This cover closes the back of a plasma machine's upper cabinet, behind hot parts that carry radio-frequency power. We need 20 a year.

Origin: the middle of the deck's rear edge, on top; x to the right seen from the front, z up, in mm.

- It lies on two posts and a roof flange. M4 screws: x ±334 at z 70, 360 and 650; x ±160 at z 711.
- The side covers' inner faces are at x ±348, and their rear edges stand 1.5 behind the posts. The roof is at z 725.
- Exhaust collar: bore 98, middle at x 0, z 550, four M4 screws on a 118 circle at 45°. No finger may get in when the duct is off.
- Three gas fittings, 14.3 across, stand out at x 228, 268 and 308, z 25.7. The cover must come off with their lines connected.
- A magnet 12 across, glued inside at x -270, z 8, works the power interlock.
- One technician lifts it off. People may push on it with 100 N.

One person must be able to take this cover off with the gas lines connected, and that shapes its lower edge. Each fitting gets a slot 24 mm wide that is open below, so the panel lifts straight up over the lines. The slot's round end leaves 4.9 mm round the thread, and 16 mm of sheet stands between slots.

It is a flat laser-cut blank of 695 x 725 mm, with 0.5 mm to each side cover. At 1.5 mm thick it ends flush with their edges. In aluminium it weighs 0.75 L x 2.7 = 2.0 kg; steel would make it 5.9 kg.

The exhaust leaves through nine slots cut in the sheet itself. They are 6 mm wide, which stops a finger, at a pitch of 9 mm, and open about 4260 mm², or 57% of the collar's bore. The collar's four holes take pressed-in nuts, since 1.5 mm of sheet holds only two turns of M4.

The flat sheet will bow under a 100 N push; how far is to be tested.

CAD program (CadQuery, mm):

```python
"""Upper rear panel.

Origin: on the floor, under the middle of the machine's front; y runs to the rear. The brief's origin lies at y 1008, z 850 here.
"""

import math
import cadquery as cq

CLEAR = {3: 3.4, 4: 4.5, 5: 5.5, 6: 6.6}
CLINCH_HOLE = {3: 4.2, 4: 5.4, 5: 6.4}
EDGE_BREAK = 0.3  # sheet is deburred from both faces before it is folded, welded or coated; the break is drawn where hands reach

WIDTH, DEPTH, HEIGHT = 699, 1010, 1575
HALF = WIDTH / 2
DECK_Z = 850
THIN = 1.5
INNER = HALF - THIN
REAR_ROOF_SCREWS = [(x, HEIGHT - 14) for x in (-160, 160)]
REAR_POST_SCREWS = [(x, z) for x in (14 - INNER, INNER - 14) for z in (920, 1210, 1500)]
GRILLE_SLOT, GRILLE_PITCH = 6, 9
EXHAUST_Z, EXHAUST_D, EXHAUST_SCREWS_D = 1400, 100, 118
GAS_X, GAS_PITCH, GAS_AXIS = 268, 40, 12.7
GAS_LINES = (-GAS_PITCH, 0, GAS_PITCH)  # oxygen, nitrogen, vent

panel = (
    cq.Workplane("XZ", origin=(0, DEPTH, 0))
    .moveTo(0, (DECK_Z + HEIGHT) / 2)
    .rect(2 * (INNER - 0.5), HEIGHT - DECK_Z)
    .extrude(THIN)
    .pushPoints(REAR_POST_SCREWS + REAR_ROOF_SCREWS)
    .circle(CLEAR[4] / 2)
    .cutBlind(THIN)
    # open below, so that the panel lifts off with the gas lines left on
    .pushPoints([(GAS_X + x, DECK_Z + GAS_AXIS) for x in GAS_LINES])
    .slot2D(50, 24, 90)
    .cutBlind(THIN)
    .faces("<Y or >Y")
    .edges()
    .chamfer(EDGE_BREAK)
)

# Slots that fill a circle and keep fingers out.
panel = panel.center(0, EXHAUST_Z)
radius = EXHAUST_D / 2 - 3
rows = int(radius - 8) // GRILLE_PITCH
for y in range(-rows * GRILLE_PITCH, rows * GRILLE_PITCH + 1, GRILLE_PITCH):
    length = 2 * round(math.sqrt(radius ** 2 - y ** 2))
    panel = panel.moveTo(0, y).slot2D(length, GRILLE_SLOT).cutBlind(THIN)

panel = (
    panel.polarArray(EXHAUST_SCREWS_D / 2, 45, 360, 4)
    .circle(CLINCH_HOLE[4] / 2)
    .cutBlind(THIN)
)

result = panel
```
